Each gripper finger needs a link that keeps its fingertip parallel as it closes. There are two fingers, so 3,000 links a year.

At the lower end the link straddles the palm, which is 24 mm thick. It turns there on two 4.98 mm hardened pins that stand 7 mm out of the palm's faces, in bought bushes 7 mm outside and 5 mm long. The upper pivot is 37.6 mm outward and 43 mm up from the lower one when the finger is open. There it holds a fingertip 14 mm thick on a 4.98 mm pin, 26 mm long, that must not turn in the link. The link swings 47° inward, and within that swing the palm and its soft pad reach up to 27.5 mm along the link from the lower pivot. Gripping with the very end of the finger pulls the link with about 700 N.

The pivots are √(37.6² + 43²) = 57.1 mm apart, and the link has a fork at each end. I mill it from 6061-T6 and ream the holes, since the pivots' spacing keeps the pads parallel.

The lower fork is 38 mm wide with a 24.8 mm gap, 0.4 mm clear of the palm on each side. It is 30 mm deep, so its floor passes the palm's pad by about 2.5 mm. The bushes press into 7 mm holes, flush outside. The upper fork narrows to 26 mm, the pin's length, with 0.2 mm beside the fingertip; its 4.96 mm holes grip the pin.

The bar is 12 mm high. The weakest section is at the bushes: 700 N over two legs of 6.6 × 5 mm is 11 MPa. About 13 mm of solid metal joins the forks. A 2 mm cross hole lies 8 mm short of the upper pivot.

CAD program (build123d, mm):

```python
"""Inner link."""

from math import acos, atan2, cos, hypot, sin
from build123d import *

LIGHT_PRESS = 0.02
PALM_T = 12
SWING = (37.6, 43)  # both arms of the parallelogram
LINK_W = 26
LINK_R = 6
INNER_W = 38
TIP_W = 14
SIDE_PLAY = 0.2
PIN_RUN = 5
PIN_D = PIN_RUN - 0.02  # the pivot pins are 5 f7
PIN_TIGHT = PIN_D - LIGHT_PRESS
LINK_HOLE = 2
LINK_HOLE_IN = 8
PIVOT_BUSH_D = 7  # H7 seat for a wrapped bush to ISO 3547


def hull(*circles):
    """The outline round circles (centre, radius), given counterclockwise."""
    with BuildSketch() as shape:
        corners = []
        for (a, ra), (b, rb) in zip(circles, circles[1:] + circles[:1]):
            out = atan2(b[1] - a[1], b[0] - a[0]) - acos((ra - rb) / hypot(b[0] - a[0], b[1] - a[1]))
            corners += [(c[0] + r * cos(out), c[1] + r * sin(out)) for c, r in ((a, ra), (b, rb))]
        with BuildLine():
            for k in range(0, len(corners), 2):
                side = Line(corners[k], corners[k + 1])
                TangentArc(corners[k + 1], corners[(k + 2) % len(corners)], tangent=side % 1)
        make_face()
    return shape.sketch


INNER_LENGTH = hypot(*SWING)
INNER_HOLES = ((0, PIVOT_BUSH_D), (INNER_LENGTH - LINK_HOLE_IN, LINK_HOLE), (INNER_LENGTH, PIN_TIGHT))


def link_plan(length, near_w, near_gap, near_depth, far_depth):
    """A link seen across its pins: a fork at each end."""
    with BuildSketch(Plane.XZ) as plan:
        side = [(-LINK_R - 0.5, near_w / 2), (near_depth + 2, near_w / 2), (near_depth + 10, LINK_W / 2), (length + LINK_R + 0.5, LINK_W / 2)]
        Polygon(*[(x, -y) for x, y in side], *side[::-1], align=None)
        if near_w > LINK_W:
            fillet([v for v in plan.vertices() if 0 < v.X < length], 6)
        with Locations((near_depth - 25, 0)):
            RectangleRounded(50, near_gap, 3.2, mode=Mode.SUBTRACT)
        with Locations((length - far_depth + 25, 0)):
            RectangleRounded(50, TIP_W + 2 * SIDE_PLAY, 3.2, mode=Mode.SUBTRACT)
    return plan.sketch


INNER_PLAN = (INNER_LENGTH, INNER_W, 2 * PALM_T + 4 * SIDE_PLAY, 30, 14)
plan = INNER_PLAN
holes = INNER_HOLES

with BuildPart() as link:
    extrude(hull(((0, 0), LINK_R), ((plan[0], 0), LINK_R)), INNER_W, both=True)
    extrude(link_plan(*plan), 2 * LINK_R, both=True, mode=Mode.INTERSECT)
    for x, d in holes:
        with Locations((x, 0)):
            Hole(d / 2)

result = link.part
```
